- Job: carries 76 A, and 1.92 kA for one second, between two 16 mm² copper wires in a terminal block. Each wire is pressed up against its underside.
- Datum: x = 0 and y = 0 at the middle, z = 0 on the flat underside; mm.
- Screws: each stands on the top at x = ±12.4 and presses with 4 kN.
- Clamps: steel loops slid on from the ends, centred at x = ±12.4, 10 long, 7.2 wide inside. Their floor is a 45° V with a 3.4 flat, and must close on a 1.38 wire.
- Plastic housing: the part is pushed in toward +y, into a gap at |x| = 4.5 to 6.9 that narrows from 2.66 high to 2.5. A step stands at y = 3.9, with a notch 10.2 long at x = 0 that runs on to y = 5.4.
- Sprung fingers at |x| = 17.8 to 19.1 reach down to z = 1.7. Each has a 1.16 wide notch at y = -2.9.
- A jumper screw, M4, enters from above at the centre.
- A wire may pull with 100 N along x.
- Needed: 1,000,000 a year.

The fault current sets the metal. Copper is used because brass has nearly four times the resistance and would overheat the housing. The bar is blanked from 2.5 mm strip, which the narrowing gap grips at its inner end, then coined, pierced, tapped and tinned.

Each tongue is 6.8 mm wide to pass the 7.2 mm clamp. Its underside is coined to a keel with 45° flanks that nests in the clamp's V, so even the thinnest wire is gripped. The section is 17.3 mm², more than the wire's. Six grooves, 0.25 mm deep, bite into the wire.

The M4 hole would leave only 9.5 mm² of the 7.8 mm wide middle. An ear 10 mm long widens it to 9.3 mm and leaves 13.3 mm². The ear also fills the housing's notch and passes on the wire's pull.

The tips are cut down by 0.9 mm, except for a 1 mm nib that stands in the finger's notch. The undersides of the tips are sloped.

CAD program (FreeCAD, mm):

```python
"""Current bar."""

from math import radians, tan

import FreeCAD as App
import Part
from FreeCAD import Vector

WIDTH = 11.9
WALL = 1.2
SCREW_X, AXIS_Y = 12.4, 5.3
BARB = 0.8
BACK_Y = WIDTH - WALL
BAR_L = 38
BAR_T = 2.5
MIDDLE_L = 14.4
MIDDLE_W = 7.8
BAR_LEAD = 1
TONGUE_W, KEEL_W, KEEL_H, EDGE_R, END_L = 6.8, 3.8, 0.4, 0.65, 1.4  # coined at full section to nest in the clamp's V
EAR_L = 10  # widens the bar beside its hole and keys it lengthwise in the housing
NIB_W = 1  # stands on each tip, in the notch of its finger
TEETH, TOOTH_PITCH, TOOTH_DEPTH = 6, 1.2, 0.25  # bite into the wire
JUMPER_D, JUMPER_SINK = 4, 4.2  # ISO 261 M4
SEAT_PLAY = 0.08  # at the open side; the draft closes the seat on the bar's back edge
EAR_Y = BACK_Y - AXIS_Y
VEE = 45


def flipped(points):
    return [(-x, *rest) for x, *rest in reversed(points)]


def both(points):
    return points + flipped(points)


def prism(points, direction):
    """Closed polygon, extruded."""
    return Part.Face(Part.makePolygon(points + points[:1])).extrude(direction)


def notch(x, depth):
    """Square bar on edge across the underside, to cut a V."""
    y, z = -TONGUE_W, -KEEL_H
    points = [Vector(x + depth, y, z), Vector(x, y, z + depth), Vector(x - depth, y, z), Vector(x, y, z - depth)]
    return prism(points, Vector(0, 2 * TONGUE_W, 0))


def coined_bar():
    """The bar before its hole is tapped."""
    flank = (TONGUE_W - KEEL_W) / 2 * tan(radians(VEE))
    profile = both([(KEEL_W / 2, -KEEL_H), (TONGUE_W / 2, flank - KEEL_H), (TONGUE_W / 2, BAR_T)])
    tongue = prism([Vector(MIDDLE_L / 2, y, z) for y, z in profile], Vector((BAR_L - MIDDLE_L) / 2, 0, 0))
    top_edges = [e for e in tongue.Edges if e.BoundBox.ZMin > BAR_T - 0.01 and e.BoundBox.XLength > 1]
    tongue = tongue.makeFillet(EDGE_R, top_edges)

    middle = Part.makeBox(MIDDLE_L, MIDDLE_W, BAR_T, Vector(-MIDDLE_L / 2, -MIDDLE_W / 2, 0))
    ear = Part.makeBox(EAR_L, EAR_Y, BAR_T, Vector(-EAR_L / 2, 0, 0))
    ends = [
        Part.makeBox(END_L, TONGUE_W, BAR_T, Vector(x - END_L / 2, y - TONGUE_W / 2, 0))
        for x, y in both([((BAR_L - END_L) / 2, 0)])
    ]
    bar = middle.multiFuse([ear, tongue, tongue.mirror(Vector(0, 0, 0), Vector(1, 0, 0))] + ends).removeSplitter()

    # rebates for the fingers, which leave the nibs standing
    rebate_h = BARB + SEAT_PLAY
    cuts = [
        Part.makeBox(2 * END_L, TONGUE_W, 2 * rebate_h, Vector(x - END_L, y - TONGUE_W / 2, z - rebate_h))
        for x, y, z in both([(BAR_L / 2, NIB_W, BAR_T)])
    ]
    # lead-ins under the tips, and serrations
    for side in (1, -1):
        cuts.append(notch(side * BAR_L / 2, BAR_LEAD + KEEL_H))
        for i in range(TEETH):
            cuts.append(notch(side * SCREW_X + (i - (TEETH - 1) / 2) * TOOTH_PITCH, TOOTH_DEPTH))
    return bar.cut(cuts).removeSplitter()


sink = (JUMPER_SINK - JUMPER_D) / 2
hole = Part.makeCylinder(JUMPER_D / 2, BAR_T + 2, Vector(0, 0, -1))
countersink = Part.makeCone(JUMPER_D / 2, JUMPER_SINK / 2, sink, Vector(0, 0, BAR_T - sink))

result = coined_bar().cut(hole).cut(countersink).removeSplitter()
Part.show(result)
```
